Design the upright that carries the whole arm of a patient couch on its lift. Heights are in mm below the underside of the shoulder flange, and angles run from the side away from the lift.

- The flange on top, Ø440 and 38 thick, is welded on and passes 16.6 kN·m from the stretched arm, in any direction.
- Two 20 thick ribs from the lift carriage, centred at 640 and 990, meet the side at 180° and can be cut to suit.
- The shoulder's gearmotor, Ø100 and 235 long, with a 55 long shaft and a flange 130 square, hangs inside, 120 off the axis at 270°. It must be exchangeable with the arm in place.
- Cables enter at 90°, centred at 573, in a band about 110 wide.
- A sheet sleeve is held by eight M5 threads at 438, from 22.5° in steps of 45°.
- Four a year, indoors, in a dry pit.

A moment that can come from any side asks for a round tube. The motor's flange reaches 120 + 65 = 185 from the axis, and its corners 196 at most, so a 400 bore lets it pass with 4 to spare and leaves room for the plugs beside the slimmer body, and a Ø420 outside leaves a ledge under the Ø440 flange for the weld. I roll it from 10 mm S355 plate and weld the seam, since four tubes a year need nothing more special.

The full ring has a section modulus of 1.29 × 10⁶ mm³, so 16.6 kN·m gives 13 MPa. Two windows cut away a quarter of the ring at one height, and the stress beside them is about double, still low for S355. At square corners cracks can start, as the load turns round with the arm. So all eight are rounded by 20, which holds the peak to about four times the full ring's 13 MPa, some 50.

The window at 280° is 220 wide and 280 high. The motor is 290 long with its shaft, so it comes out leaning, lower end first. The one at 90° is 120 × 70 for the cables, and keeps its full width over the middle 30. Both stay clear of the ribs. The top edge has an 8 mm bevel, which leaves a land of 2; with a sealing run inside, the flange's weld goes right through the wall. The tube is 1,068 long and ends 68 below the lower rib's underside.

The model, in OpenSCAD:

```openscad
/*
Column.

z = 0 is the tube's lower end, 1068 below the flange's underside, and z points up; +x points away from the lift.
The heights among the constants count from the bottom of the pit, where the flange's underside is at 1358; only BEAM_Z counts from the room's floor.
*/

$fn = 96;

FLOOR = 1560;  // the room's floor above the bottom of the pit
COLUMN_R = 210;
COLUMN_T = 10;
COLUMN_Z = 290;
DUCT_MIDDLE = 785;
COLUMN_FLANGE = 38;
COLUMN_BEVEL = 8;
COLUMN_WINDOWS = [[90, 120, DUCT_MIDDLE - 35, DUCT_MIDDLE + 35], [280, 220, 590, 870]];  // angle, width, from, to: for the cables, and to change the motor
WINDOW_CORNER = 20;  // the load turns round with the arm, and would start cracks at square corners
JACKET_SCREW_Z = 920;
LARGE_HEIGHT = 120;
LARGE_RECESS = 6;
LARGE_CASE = 70;
BEAM_Z = [25, 265];
SEAT_PROUD = 5;
SHOULDER_Z = FLOOR + BEAM_Z[0] - SEAT_PROUD + LARGE_RECESS - LARGE_HEIGHT;

COLUMN_H = SHOULDER_Z - LARGE_CASE - COLUMN_FLANGE - COLUMN_Z;
JACKET_ANGLES = [for (k = [0:7]) 22.5 + 45 * k];
eps = 0.5;

// Radial holes, sunk from the surface at radius r.
module drill_around(r, z, angles, d, depth) {
    for (a = angles)
        rotate(a)
            translate([r - depth, 0, z])
                rotate([0, 90, 0])
                    cylinder(d = d, h = depth + eps);
}

// A window with round corners in a rolled shell; its sides stand square to the sheet.
module duct(r, t, angle, width, z0, z1, corner) {
    span = width / r * 180 / PI;
    inner = r - t - 50;
    outer = (r + 10) / cos(span / 2);  // the flat outer end clears the shell in the middle too
    hull()
        for (side = [-1, 1], z = [z0 + corner, z1 - corner])
            rotate(angle + side * span / 2)
                translate([inner, -side * corner, z])
                    rotate([0, 90, 0])
                        cylinder(r = corner, h = outer - inner);
}

module tube(r, t, top, bevel) {
    rotate_extrude($fn = 360)
        polygon([
            [r - t, 0],
            [r, 0],
            [r, top - bevel],
            [r - bevel, top],
            [r - t, top]
        ]);
}

module column() {
    difference() {
        tube(COLUMN_R, COLUMN_T, COLUMN_H, COLUMN_BEVEL);
        for (w = COLUMN_WINDOWS)
            duct(COLUMN_R, COLUMN_T, w[0], w[1], w[2] - COLUMN_Z, w[3] - COLUMN_Z, WINDOW_CORNER);
        drill_around(COLUMN_R, JACKET_SCREW_Z - COLUMN_Z, JACKET_ANGLES, 5, COLUMN_T + 1);
    }
}

column();
```
